The wider of a log grab's two jaws ends in this edge, which digs under logs and scrapes over stony ground.

- It joins two 15 mm jaw plates whose outer faces are 264 mm apart, and is welded to both.
- Its gripping face continues the jaw plates' inner edge; their seats are cut to suit.
- It has to lead the jaw plates into the ground, so that they don't wear first.
- The jaw passes between housing walls 280 mm apart.
- The other jaw presses against it with up to 8 kN, possibly in the middle.
- A worn edge is cut off and a new one welded on in a depot.
- Quantity: 150 a year, and no forging dies.

Abrasion decides the material: 450 HB wear plate, which can still be welded if it is preheated. Cast or forged teeth would need tooling, and a straight edge marks the logs less. So it is a flat plate, laser-cut to 115 x 264 mm, flush with the jaw's sides and 8 mm clear of each housing wall.

With 8 kN in the middle of a 249 mm span, the moment is 0.5 kNm. On 12 mm of thickness that gives 180 MPa if the full depth shares it, or 360 if only half does; this steel bears far more.

The plate stands 16 mm ahead of its seats, so it meets the ground first. The front is bevelled at 35° down to a 6 mm land. That slips under a log, yet is blunt enough not to chip or cut deep into the wood.

The part in CadQuery (millimetres):

```python
"""Outer tip, drawn with its gripping face down, at z = 0. The front edge is at x = 0; the bevel is on the back, which lies on the seats."""

from math import radians, tan
import cadquery as cq

OUTER_Y = 132
TIP_T = 12
TIP_L = 115
TIP_BEVEL = 35
TIP_LAND = 6


def slope(angle):
    return tan(radians(angle))


width = 2 * OUTER_Y

result = (
    cq.Workplane("XZ")
    .polyline([
        (0, 0),
        (TIP_L, 0),
        (TIP_L, TIP_T),
        ((TIP_T - TIP_LAND) / slope(TIP_BEVEL), TIP_T),
        (0, TIP_LAND),
    ])
    .close()
    .extrude(width / 2, both=True)
)
```
